We need the backbone of a bench-top rig on which a cart runs to and fro, 300 a year, for dry rooms. Measured from its centre, its ends lie at x = ±275. There, two M5 screws at y = ±10, mid-height, draw up a plate and a foot, and two 2 mm pins at y = ±17.75, z = 7.75 locate the plate. A motor bracket sits at z = 10 on four M4 screws (x = 255 ± 13.5, y = ±10) and must shift 3 mm outward to tension a belt. Two cheeks, 40 mm apart, bolt to the sides with M4 screws at x = −267 and −233, mid-height. The cart straddles it with 46 mm between its legs and its bridge at z = 13.5, dipping up to 2 mm; screw heads on the feet reach z = −12. A runaway cart strikes the bracket or cheeks with about 1.1 kN.

Eight M4 fixings, four of which must slide, point to a slotted profile. A 40 x 20 section in 6063-T6 has two slots above, two below and one in each side. Their 6.2 mm mouths take M4 slot nuts, so the bracket slides for tensioning without slotted holes of its own. A solid bar of this size would weigh 1.2 kg.

The profile is sawn and both ends are milled square, since they set the plates parallel. The two 4.2 mm core holes already lie at y = ±10, so they only need tapping M5, 15 mm deep. The 2.02 mm pin holes, 5 mm deep, sit in the solid corners between slots and let the pins slide in. The top at z = 10 leaves 3.5 mm under the cart's bridge, or 1.5 mm at its deepest dip. Whether the slot screws stay put under the 1.1 kN blow has to be tested.

The model, in CadQuery:

```python
"""Rail."""

import cadquery as cq

LEAD_IN = 0.3
RAIL_L, RAIL_W, RAIL_H, RAIL_R = 550, 40, 20, 1.5  # 20-series profile, slot 6
SLOT_Y = 10
SLOT_MOUTH, SLOT_LIP, SLOT_W, SLOT_SIDE, SLOT_DEEP, SLOT_BEVEL = 6.2, 1.6, 11, 3.4, 6.1, 0.5
SLOT_FLOOR = SLOT_W - 2 * (SLOT_DEEP - SLOT_SIDE)
VOID_W, VOID_H = 5.4, 16.4
CORE_D, CORE_THREAD = 4.2, 15
DOWEL_HOLE, DOWEL_DEEP = 2.02, 5  # it slides into the rail
DOWEL_INSET = (RAIL_H - SLOT_W) / 4
DOWELS = [(side * (RAIL_W / 2 - DOWEL_INSET), RAIL_H / 2 - DOWEL_INSET) for side in (-1, 1)]


def rail_outlines():
    """Half of a T-slot from its mouth to its floor as (across, depth), the slots' mouths as (y, z, angle), and the middle void."""
    slot = [(SLOT_MOUTH / 2 + SLOT_BEVEL, 0), (SLOT_MOUTH / 2, SLOT_BEVEL), (SLOT_MOUTH / 2, SLOT_LIP), (SLOT_W / 2, SLOT_LIP), (SLOT_W / 2, SLOT_SIDE), (SLOT_FLOOR / 2, SLOT_DEEP)]
    mouths = [(-SLOT_Y, -RAIL_H / 2, 0), (SLOT_Y, -RAIL_H / 2, 0), (RAIL_W / 2, 0, 90), (SLOT_Y, RAIL_H / 2, 180), (-SLOT_Y, RAIL_H / 2, 180), (-RAIL_W / 2, 0, 270)]
    quarter = [(SLOT_DEEP, SLOT_FLOOR / 2), (SLOT_SIDE, SLOT_W / 2), (VOID_W / 2, SLOT_W / 2), (VOID_W / 2, VOID_H / 2)]
    half = quarter + [(-y, z) for y, z in quarter[::-1]]
    return slot, mouths, half + [(-y, -z) for y, z in half]


slot, mouths, void = rail_outlines()
cores = [(-SLOT_Y, 0), (SLOT_Y, 0)]

rail = cq.Workplane("YZ").rect(RAIL_W, RAIL_H).extrude(RAIL_L / 2, both=True).edges("|X").fillet(RAIL_R)
for y, z, angle in mouths:
    rail = rail.cut(
        cq.Workplane("YZ", origin=(0, y, z))
        .transformed(rotate=(0, 0, angle))
        .polyline(slot + [(-u, depth) for u, depth in slot[::-1]])
        .close()
        .extrude(RAIL_L / 2, both=True)
    )
rail = rail.cut(cq.Workplane("YZ").polyline(void).close().extrude(RAIL_L / 2, both=True))
rail = rail.cut(cq.Workplane("YZ").pushPoints(cores).circle(CORE_D / 2).extrude(RAIL_L / 2, both=True))

for end in (-1, 1):
    face = cq.Workplane(cq.Plane(origin=(end * RAIL_L / 2, 0, 0), xDir=(0, end, 0), normal=(end, 0, 0)))
    rail = rail.copyWorkplane(face).pushPoints(cores).hole(5, CORE_THREAD)
    rail = rail.copyWorkplane(face).pushPoints(DOWELS).cskHole(DOWEL_HOLE, DOWEL_HOLE + 2 * LEAD_IN, 90, DOWEL_DEEP)

result = rail
```
